Job: hold eight flat signal contacts in the top of a connector's nose. Origin at the centre of the nose's front face, y backward, z up.

The part sits on a rigid housing whose flat top is at z = 8.4 and ends at y = 29.5. The housing has two holes, 2.0 mm across, at x = ±8.1, y = 12, through a 1.5 mm wall into empty rooms. The nose's finished top is at z = 10. A soft shell will be moulded round the part's sides and front, and should help to hold it down.

The contacts are 1.2 x 0.3 mm, at 2.1 mm pitch. Their running surface is at z = 10.1 from y = 4.4 to 14.5; from y = 16.3 they lie at z = 9.05 to 9.35 and stick out behind for soldering. Mating fingers press on the row with 5 N in all, at up to 70 °C.

Keep within 22 mm of width and behind y = 2. Flame rating V-0; 100,000 a year.

Eight loose strips would be slow to place and hard to keep level, so the carrier is moulded round them, in V-0 nylon (PA6). The tool's steel shuts on their running faces and keeps these bare and at one height.

The bar is 18.6 mm wide and 1.6 mm high, flush with the nose's top. The row itself is 15.9 mm wide, so 1.35 mm of plastic remains beside the last strip. Over the tails lies 0.65 mm of plastic, which stops them from lifting.

Two things hold the carrier down. Two pegs of 2.06 mm press into the 2.0 mm holes and fix it until the shell is moulded. After that a flange, 1 mm wide on each side and 0.8 mm high, lies under 0.7 to 0.8 mm of the shell. The fingers' 5 N pushes the carrier onto the housing, so neither has to carry it.

The model, in FreeCAD:

```python
"""Signal carrier."""

import math

import FreeCAD as App
import Part
from FreeCAD import Vector

NOSE_H = 20
CRIMP_L = 4
WINGS_Y = 23.4
PLAY = 0.1
TIGHT = 0.03
HOUSING_TOP = 8.4
CORING_X = 8.1
COVER_Y = WINGS_Y + CRIMP_L + PLAY
COVER_T = 2
HOUSING_END = COVER_Y + COVER_T
SIGNALS, SIGNAL_PITCH, SIGNAL_W, ROW_W = 8, 2.1, 1.2, 18.6
SIGNAL_X = [(k - (SIGNALS - 1) / 2) * SIGNAL_PITCH for k in range(SIGNALS)]
SIGNAL_T = 0.3
SIGNAL_R = 0.9
TAIL_Z = 9.2
STRIP_END = 32.5
CARRIER_Y, STRIP_Z = 2.2, NOSE_H / 2 - 0.05
FLANGE_W, FLANGE_H, PEG_D, PEG_L, PEG_Y = 20.6, 0.8, 2, 2, 12
STRIP = [(3.2, STRIP_Z - 0.6), (4.1, STRIP_Z), (14.8, STRIP_Z), (16, TAIL_Z), (STRIP_END, TAIL_Z)]


def rounded_path(corners, radius):
    """Open wire through the corners, each inner one rounded to the radius."""
    edges = []
    start = corners[0]
    for before, corner, after in zip(corners, corners[1:], corners[2:]):
        back = (before - corner).normalize()
        ahead = (after - corner).normalize()
        half = back.getAngle(ahead) / 2
        reach = radius / math.tan(half)
        arc_start = corner + back * reach
        arc_end = corner + ahead * reach
        arc_middle = corner + (back + ahead).normalize() * (radius / math.sin(half) - radius)
        edges.append(Part.makeLine(start, arc_start))
        edges.append(Part.Arc(arc_start, arc_middle, arc_end).toShape())
        start = arc_end
    edges.append(Part.makeLine(start, corners[-1]))
    return Part.Wire(edges)


def leaf(points, w, t, r):
    """Bent strip, w wide along x, about a middle line of (y, z) points."""
    corners = [Vector(0, y, z) for y, z in points]
    middle = rounded_path(corners, r + t / 2)
    across = Vector(w / 2, 0, 0)
    up = (corners[1] - corners[0]).normalize().cross(Vector(1, 0, 0)) * (t / 2)
    start = corners[0]
    section = Part.makePolygon([
        start - across - up,
        start + across - up,
        start + across + up,
        start - across + up,
        start - across - up,
    ])
    return middle.makePipeShell([section], True, False)


def pegs(d):
    """They are pressed into the housing, over its corings, and hold the signal carrier."""
    return [
        Part.makeCylinder(d / 2, PEG_L, Vector(x, PEG_Y, HOUSING_TOP - PEG_L))
        for x in (-CORING_X, CORING_X)
    ]


def carrier_outside():
    length = HOUSING_END - CARRIER_Y
    row = Part.makeBox(ROW_W, length, NOSE_H / 2 - HOUSING_TOP, Vector(-ROW_W / 2, CARRIER_Y, HOUSING_TOP))
    # the flanges key it under the nose's skin
    flanges = Part.makeBox(FLANGE_W, length, FLANGE_H, Vector(-FLANGE_W / 2, CARRIER_Y, HOUSING_TOP))
    return row.fuse(flanges).removeSplitter()


def make_signal_carrier():
    carrier = carrier_outside().multiFuse(pegs(PEG_D + 2 * TIGHT)).removeSplitter()
    strip = leaf(STRIP, SIGNAL_W, SIGNAL_T, SIGNAL_R)
    for x in SIGNAL_X:
        carrier = carrier.cut(strip.translated(Vector(x, 0, 0)))
    return carrier.removeSplitter()


result = make_signal_carrier()
Part.show(result)
```
